- Closes the service opening in a robot's back, and carries its stop button, brake release button and fan.
- Opening: 150 × 250 mm with 10 mm corners, in a 3 mm plastic wall; the part lies flush in it. Datum: its centre.
- Blocks with M4 threads will be bonded behind the opening's edge, wherever the part puts them.
- Stop button: 22 mm type, with a 29.5 mm square body behind. People hit it with the palm: allow 150 N.
- Brake release: 16 mm type, 33 mm deep, within a thumb's reach while pushing.
- Fan: 60 mm square, 15 mm deep, four 4 mm screws at 50 mm. No finger may reach it.
- Behind: a shelf's edge is 1 mm away, from 76 to 79 mm up. Below it 50 mm are free, down to 10 mm below centre; lower still, 18 mm.
- One per robot, 100 a year.

The palm on the stop button decides the material. With screws 134 mm apart, 150 N bends the panel with 150 × 134/4 = 5,000 N mm. A strip about 50 mm wide, less the button's hole, gives some 120 MPa at 3 mm thickness. ABS would yield; 6061-T6 does not, and the shelf 1 mm behind catches a harder blow.

A flat plate with holes is a laser job without tools, and 3 mm matches the wall. It measures 149 × 249 mm, a 0.5 mm gap all round, and is painted.

The stop button sits 99 mm up, so its square body clears the shelf. The fan is 38 mm up, in the deep space under the shelf. The release is beside it, 45 mm off centre and 55 mm up.

Seven slots, 4 mm wide, fill a 56 mm circle before the fan. They keep fingers out and leave about 1,230 mm² open, half of the circle. Four M4 screws go in near the corners.

CAD program (FreeCAD, mm):

```python
"""Hatch, seen from outside: x to the right, y up from the opening's centre, z = 0 its inner face. Names in _Z are heights above the floor."""

import math
import FreeCAD as App
import Part
from FreeCAD import Vector

WALL = 3  # of the plastic wall round the opening, and of the hatch
CLEAR = {2.5: 2.9, 3: 3.4, 4: 4.5, 5: 5.5, 6: 6.6}  # ISO 273 medium
VENT_D = 56
VENT_W = 4
VENT_PITCH = 8
HATCH_W, HATCH_H, HATCH_R, HATCH_Z, HATCH_GAP, HATCH_HOLES = 150, 250, 10, 697, 0.5, (134, 214)
FAN_Z = 735
FAN_HOLES = 50
STOP_Z, STOP_HOLE = 796, 22.3  # IEC 60947-5-1 panel hole
RELEASE_X, RELEASE_Z, RELEASE_HOLE = 45, 752, 16.2  # the brake release, under the thumb of whoever pushes the robot
SIDES = (1, -1)


def grid(w, h, x=0, y=0):
    """The corners of a rectangle about x, y."""
    return [(x + a * w / 2, y + b * h / 2) for a in SIDES for b in SIDES]


def holes(d, places):
    """A hole at each place."""
    return [Part.makeCylinder(d / 2, WALL, Vector(x, y, 0)) for x, y in places]


def slot(length, width, x, y):
    """A slot along x with round ends, about x, y."""
    r = width / 2
    a = length / 2 - r
    edges = [
        Part.LineSegment(Vector(x - a, y - r, 0), Vector(x + a, y - r, 0)).toShape(),
        Part.Arc(Vector(x + a, y - r, 0), Vector(x + a + r, y, 0), Vector(x + a, y + r, 0)).toShape(),
        Part.LineSegment(Vector(x + a, y + r, 0), Vector(x - a, y + r, 0)).toShape(),
        Part.Arc(Vector(x - a, y + r, 0), Vector(x - a - r, y, 0), Vector(x - a, y - r, 0)).toShape(),
    ]
    return Part.Face(Part.Wire(edges)).extrude(Vector(0, 0, WALL))


def grille(d, x, y):
    """Slots that fill a circle, too narrow for a finger."""
    rows = int(d // VENT_PITCH)
    slots = []
    for k in range(rows):
        off = (k - (rows - 1) / 2) * VENT_PITCH
        slots.append(slot(round(math.sqrt(d * d - 4 * off * off)), VENT_W, x, y + off))
    return slots


w, h = HATCH_W - 2 * HATCH_GAP, HATCH_H - 2 * HATCH_GAP
hatch = Part.makeBox(w, h, WALL, Vector(-w / 2, -h / 2, 0))
corners = [e for e in hatch.Edges if abs(e.BoundBox.ZLength - WALL) < 0.01]
hatch = hatch.makeFillet(HATCH_R - HATCH_GAP, corners)

cuts = holes(CLEAR[4], grid(*HATCH_HOLES) + grid(FAN_HOLES, FAN_HOLES, 0, FAN_Z - HATCH_Z))
cuts += holes(STOP_HOLE, [(0, STOP_Z - HATCH_Z)])
cuts += holes(RELEASE_HOLE, [(-RELEASE_X, RELEASE_Z - HATCH_Z)])
cuts += grille(VENT_D, 0, FAN_Z - HATCH_Z)

result = hatch.cut(cuts)
Part.show(result)
```
